The upright of a welding table's stand is a steel plate 25 mm thick and 196 mm wide, with a half-round top of 98 mm radius about the tilt axis, 335 mm above the foot it stands on. Alone it is too limp along the tilt axis, and this part, which goes round its edge, must make it at least three times as stiff that way. The cradle swings 14 mm from the plate's inner face, so nothing may stand out there; outward, the foot offers 69 mm from that face. Each stand has two uprights, which makes 600 pieces a year, all used indoors.

A flange along the plate's edge adds stiffness for little steel. A strip of S235, 64 × 8 mm, is cut from plate, since flat bar isn't stocked in that width, and bent to a U: two straight legs of 335 mm and a half circle of 98 mm inside radius, which fits the plate's outline. One bent bar avoids joints at the top, and it is welded to the plate and, at both ends, to the foot. The upright bends most just above the foot, and legs that merely stood there would leave the plate to bend alone.

Its inner edge lies flush with the plate's inner face, clear of the cradle. The other 39 mm stand outward, and the foot still has 5 mm to spare.

The bare plate's second moment of area is 196 × 25³ / 12 = 255,000 mm⁴. With the two legs it comes to 927,000 mm⁴, 3.6 times as much.

The model, in CadQuery:

```python
"""Rim."""

import cadquery as cq

RAIL = (670, 100, 25)
TILT_Z = 360
UPRIGHT_R = 106
RIM_W = 64
RIM_T = 8
UPRIGHT_H, PLATE_R = TILT_Z - RAIL[2], UPRIGHT_R - RIM_T


def arch(r):
    return (
        cq.Workplane("XY")
        .moveTo(-r, 0)
        .lineTo(-r, -UPRIGHT_H)
        .lineTo(r, -UPRIGHT_H)
        .lineTo(r, 0)
        .threePointArc((0, r), (-r, 0))
        .close()
    )


result = arch(UPRIGHT_R).extrude(RIM_W).cut(arch(PLATE_R).extrude(RIM_W))
```
